The moving rear part of a drone's right tail panel needs its cambered side, 100 a year; a flat 0.4 mm plastic sheet will close the other side and carry the hinge. Along the panel it fills a gap from 14 to 213 mm out from the drone's centre line, starting at a hinge line 75 mm behind the root's leading edge and ending at a trailing edge 112 mm behind it at the inner end and 99 mm at the outer, and at the hinge the tail's camber stands about 5.0 mm over the flat sheet at the inner end and 2.8 mm at the outer. It swings 20 degrees each way close behind a fixed wall that leans 2 degrees away from it, takes 414 Pa of air pressure, and receives a horn's plug 12 mm deep in its inner end.

The air's force is about 414 Pa × 198 × 32 mm = 2.6 N, so mass and a true outline matter more than strength. I form the shell from 0.4 mm polycarbonate in a hollow tool, which keeps the outside exact, and paint it.

The front wall is formed in the same piece and leans back by 22 degrees. The hinge lies on the flat side, so when the surface swings toward its cambered side this wall turns toward the fixed one. An upright wall would strike it; 22 degrees, with the fixed wall's 2, leaves room for the full 20. The wall also closes the section in front, and with the flat sheet bonded on makes a box that resists twist.

The shell is 197.8 mm long, 0.6 mm short of the gap at each end. Its ends stay open, so the horn's plug can be bonded in at the root.

The model, in build123d:

```python
"""Right ruddervator shell.

x runs aft from the root's leading edge, and z from the flat sheet's inner face toward the cambered side.
y is 0 on the drone's centre line, and this right panel runs from there toward -y.
"""

import math
from functools import cache
from typing import NamedTuple
from build123d import *

SKIN = 0.4
RIM = 0.18  # bond line between this shell's rims and the flat sheet


class Panel(NamedTuple):
    """A lifting surface: two raked edges that curve in to the tip, and a section with one flat rear face."""

    span: float
    root: float
    chord: float
    sweep: float  # slope of the leading edge
    nose_round: float  # how far it curves back by the tip
    rake: float  # slope of the trailing edge
    tail_round: float  # how far it curves forward by the tip
    crown: float  # height of the cambered side
    bulge: float  # depth of the other side, under the nose
    extra: float  # how much thicker the cambered skin is, inward
    bead: float  # depth of the resin that backs the seam of the leading edge


TAIL = Panel(235, 14, 112, 0.04, 66, 0, 22, 0.125, 0.09, 0, 3)
AFT_LOAD, FLAT_FROM, TIP_ANGLE = 0.25, 0.5, 88  # section: fullness aft, share of the chord at which the flat face begins
RUDDERVATOR = (TAIL, 14, 213, 75, 0)
HINGE_GAP = 0.4
END_GAP = 0.6
BEVEL = 22


def tan(degrees):
    return math.tan(math.radians(degrees))


def cos(degrees):
    return math.cos(math.radians(degrees))


def steps(start, end, count):
    return [start + (end - start) * k / count for k in range(count + 1)]


def curve(points):
    return Edge.make_spline([Vector(p) for p in points], parameters=list(range(len(points))))


def closed(*runs):
    """A face bounded by smooth runs of points and by single corners, joined by straight lines."""
    edges = [curve(run) for run in runs if len(run) > 1]
    edges += [Edge.make_line(a[-1], b[0]) for a, b in zip(runs, runs[1:] + runs[:1])]
    return Face(Wire(edges))


def planform(p, y):
    """x of the leading and the trailing edge."""
    turn = 1 - math.sqrt(1 - (y / p.span * cos(90 - TIP_ANGLE)) ** 2)
    return p.sweep * y + p.nose_round * turn, p.chord + p.rake * y - p.tail_round * turn


def skin_point(p, y, u, cambered, out=0):
    """x and z of a skin's inside at the share u of the chord, or of what lies so far out from it."""
    (front, back), (tip_front, tip_back) = planform(p, y), planform(p, p.span)
    chord = back - front - SKIN
    size = chord - 0.75 * (tip_back - tip_front) * (y / p.span) ** 8
    v = math.sqrt(u)
    if cambered:
        z = RIM + size * p.crown * v * (1 - u) * (1 + AFT_LOAD * u)
        rise = size * p.crown * (1 + 3 * (AFT_LOAD - 1) * u - 5 * AFT_LOAD * u * u)
    else:
        left = max(1 - u / FLAT_FROM, 0)
        z = -size * p.bulge * v * left**2
        rise = size * p.bulge * left * (1 - 5 * u / FLAT_FROM)
    length = math.hypot(2 * chord * v, rise)
    return front + SKIN + chord * u - out * rise / length, z + (1 if cambered else -1) * out * 2 * chord * v / length


def chord_share(p, x, y):
    front, back = planform(p, y)
    return min((x - front - SKIN) / (back - front - SKIN), 1)


def skin_z(p, x, y, cambered):
    return skin_point(p, y, chord_share(p, x, y), cambered)[1]


def skin_run(p, y, cambered, out=0, start=0, end=1, count=16):
    return [skin_point(p, y, v * v, cambered, out) for v in steps(math.sqrt(start), math.sqrt(end), count)]


def at_span(y, run):
    return [(x, y, z) for x, z in run]


def hinge_x(control, y):
    _, _, outer, x, sweep = control
    return x - (outer - y) * tan(sweep)


def control_runs(control, y):
    """Outside and inside of a control's cambered skin, each with the foot of the bevelled front wall."""
    p, foot = control[0], hinge_x(control, y) + HINGE_GAP
    runs = []
    for out in (SKIN, 0):
        x = start = foot + (SKIN - out) / cos(BEVEL)
        for _ in range(5):
            x = start + (skin_z(p, x, y, True) + out - RIM) * tan(BEVEL)
        runs += [[(start, y, RIM)], at_span(y, skin_run(p, y, True, out, chord_share(p, x, y), 1, 5))]
    return runs


def control_ends(control):
    return control[1] + END_GAP, control[2] - END_GAP


@cache
def control_shell(control):
    with BuildPart() as shell:
        sections = [control_runs(control, y) for y in steps(*control_ends(control), 8)]
        loft([closed(foot, top, under[::-1], heel) for foot, top, heel, under in sections])
    return shell.part


part = control_shell(RUDDERVATOR)

with BuildPart() as other:
    mirror(part, about=Plane.XZ)

result = other.part
```
